On a high-purity gas regulator, each gauge is welded to a tube gland that seals in a 9/16-18 port tapped in stainless steel; this piece draws the gland down on its metal gasket and lets a dead gauge come off with spanners. Measured outward from the gland's shoulder, 12.65 mm across, an 8.9 mm neck runs for 20.2 mm and 6.35 mm tube for 20 mm more, and the piece must slide on over both; the port's mouth is at 7.2 mm and its thread continues 2.2 mm below the shoulder. The mounting face lies 12 mm from the port's axis and goes on a stand-off, which gives the spanners room; gas at up to 20.7 bar acts inside a 7.85 mm sealing ring, no grease is allowed, and 2,400 a year are needed for −10 to 71 °C.

The push is needed inside the port and the spanner has to work outside it, so the nut is a hollow screw. It is turned from 15.875 mm hexagon bar in 316 stainless, with corners that clear the mounting face by 2.8 mm.

The 9.1 mm bore slides on the 8.9 mm neck and the end face bears on the shoulder. Of the 8.75 mm of thread, 7.2 mm lies in the port. A 2.15 mm relief lets the threading tool run out before the hexagon.

Nothing may stop the nut before the gasket is squeezed. The hexagon therefore starts 10.9 mm from the end face, 3.7 mm clear of the port's mouth, and 2.2 mm of tapped thread is left below the nut.

Gas pushes back with only 2.07 × 48 = 100 N; the gasket's squeeze loads the nut far more. At an estimated 300 N per mm of the sealing ring's 24.7 mm circumference it is 7.4 kN, or 142 MPa on the 52 mm² where end face and shoulder meet, against a yield of 205 MPa for annealed 316. The relief lies beyond the thread and carries only the spanner's torque: about 16 N·m at a friction of 0.15, which is 67 MPa in shear against 118 MPa. Dry stainless threads gall, and grease is ruled out, so the nut is silver plated.

CAD program (CadQuery, mm):

```python
"""Male nut; z = 0 is the crest of the gland's sealing ring, z points out of the port, and the gland's shoulder is at z = 4.8."""

from math import cos, radians
import cadquery as cq

EDGE = 0.3  # broken edges
QUARTER_THREAD = 14.29
NOSE, NOSE_LONG, MALE_HEX_AT, MALE_AF, MALE_RELIEF = 12.2, 4.8, 15.7, 15.875, 2.15
MALE_NUT_HEX = 6.4
MALE_NUT_BORE = 9.1


def rod(d, z0, z1):
    return cq.Workplane("XY", origin=(0, 0, z0)).circle(d / 2).extrude(z1 - z0)


def hexagon(af, z0, z1, slope=0.58):
    """A hexagon with its corners turned off at both ends."""
    corner, r = af / cos(radians(30)) / 2, af / 2 - 0.2
    run = (corner + 0.1 - r) * slope
    turned = (
        cq.Workplane("XZ")
        .polyline([(0, z0), (r, z0), (corner + 0.1, z0 + run), (corner + 0.1, z1 - run), (r, z1), (0, z1)])
        .close()
        .revolve(360, (0, 0), (0, 1))
    )
    return cq.Workplane("XY", origin=(0, 0, z0)).polygon(6, 2 * corner).extrude(z1 - z0).intersect(turned)


def male_thread():
    """The 9/16-18 thread of a face seal 1/4 male and its relief, measured from the sealing ring's crest."""
    thread = rod(QUARTER_THREAD, NOSE_LONG, MALE_HEX_AT - MALE_RELIEF).faces("<Z").edges().chamfer(0.8)
    return thread.union(rod(NOSE, NOSE_LONG, MALE_HEX_AT))


result = (
    male_thread()
    .union(hexagon(MALE_AF, MALE_HEX_AT, MALE_HEX_AT + MALE_NUT_HEX))
    .cut(rod(MALE_NUT_BORE, 0, MALE_HEX_AT + MALE_NUT_HEX))
    .edges("%CIRCLE")
    .filter(lambda e: abs(2 * e.radius() - MALE_NUT_BORE) < 1e-3)
    .chamfer(EDGE)
)
```
